Please design the shelf that ties the two sides of a display cabinet together. Each cabinet has two, so we need 10,000 a year.

Datum: the middle of the rear edge, on the underside. The sides' inner faces are at x = ±391 mm. From each stand two connector bolts, 64 and 320 mm from the rear and 6 mm up. They reach 34 mm in, to cams 12 mm across and 9 mm high that are turned from below. Two 6 mm dowels per side stand out 20.5 mm, 96 and 288 mm from the rear and 7.5 mm up.

Two back sheets meet behind the shelf, and 3 x 20 mm screws at x = 0 and ±176 mm, 7.5 mm up, clamp both. In front, the inner faces of the shut doors are 366 mm from the rear.

The shelf carries 11 kg, spread out, and should sag no more than 3 mm, also after years in a dry room.

I use 15 mm birch plywood with its face grain along the length. This thickness puts the dowels and back screws in the middle of the edges. A 9 mm cam bore from below leaves 6 mm above it, so the top stays whole.

The shelf is 782 mm long and 359 mm deep, 7 mm clear of the doors. With its own 2.9 kg it carries 136 N. At a modulus of 8,000 N/mm² it sags 5 × 136 × 782³ / (384 × 8,000 × 101,000) = 1.05 mm when new, and 2.1 mm if creep doubles it. Both meet the limit.

In 15 mm MDF the shelf would weigh 3.2 kg and carry 139 N. At a modulus of 3,000 N/mm² it would sag 2.9 mm when new, and creep of at least half as much again would bring that to 4.3 mm or more, which misses the limit by 1.3 mm or more. An 18 mm MDF shelf would sag two fifths less and still take the 12 x 9 cams from below, but its 1.7 mm when new becomes 3.4 mm if creep doubles it.

It is sawn, routed, bored and painted. The front edge is filled and sanded before painting, to hide the plies. The bolt bores are 7 mm wide and 30 mm deep and end at the cams. The front edges have a 1 mm radius.

CAD program (CadQuery, mm):

```python
"""Fixed shelf, of birch plywood with its face grain along x."""

import cadquery as cq

WIDTH = 838
BOARD = 15
OVERHANG = 13  # of floor and top, at the front and both ends
EASE = 1  # radius on the face frame and the shelves' fronts; other edges are only broken by sanding
BODY_W = WIDTH - 2 * OVERHANG
INNER_W = BODY_W - 2 * BOARD
SHELF_D = 359
BACK_SCREW_X = (-176, 0, 176)
CAM_Y = (-64, -320)
BOLT_LONG = 34
CAM_D = 12
CAM_H = 9
CAM_AXIS = 6
DOWEL_D = 6
DOWEL_L = 30
DOWEL_IN_FACE = 9.5
DOWEL_Y = (-96, -288)
HANDS = (-1, 1)  # left, right
EDGE_DOWEL = (DOWEL_D, DOWEL_L - DOWEL_IN_FACE + 1.5)
BOLT_BORE = 7
BACK_PILOT = (2, 18)


def back_pilots(z):
    """For the back's screws, in the rear edge of a cross panel."""
    d, depth = BACK_PILOT
    return (
        cq.Workplane("XZ", origin=(0, 0, z))
        .pushPoints([(x, 0) for x in BACK_SCREW_X])
        .circle(d / 2)
        .extrude(depth)
    )


shelf = (
    cq.Workplane("XY", origin=(0, -SHELF_D / 2, 0))
    .box(INNER_W, SHELF_D, BOARD, centered=(True, True, False))
    .faces("<Y")
    .edges("|X")
    .fillet(EASE)
)

cams = (
    cq.Workplane("XY")
    .pushPoints([(s * (INNER_W / 2 - BOLT_LONG), y) for s in HANDS for y in CAM_Y])
    .circle(CAM_D / 2)
    .extrude(CAM_H)
)
shelf = shelf.cut(cams).cut(back_pilots(BOARD / 2))

dowel_d, dowel_depth = EDGE_DOWEL
for s in HANDS:
    end = cq.Workplane("YZ", origin=(s * INNER_W / 2, 0, 0))
    bolts = (
        end.pushPoints([(y, CAM_AXIS) for y in CAM_Y])
        .circle(BOLT_BORE / 2)
        .extrude(-s * (BOLT_LONG - 4))
    )
    dowels = (
        end.pushPoints([(y, BOARD / 2) for y in DOWEL_Y])
        .circle(dowel_d / 2)
        .extrude(-s * dowel_depth)
    )
    shelf = shelf.cut(bolts).cut(dowels)

result = shelf
```
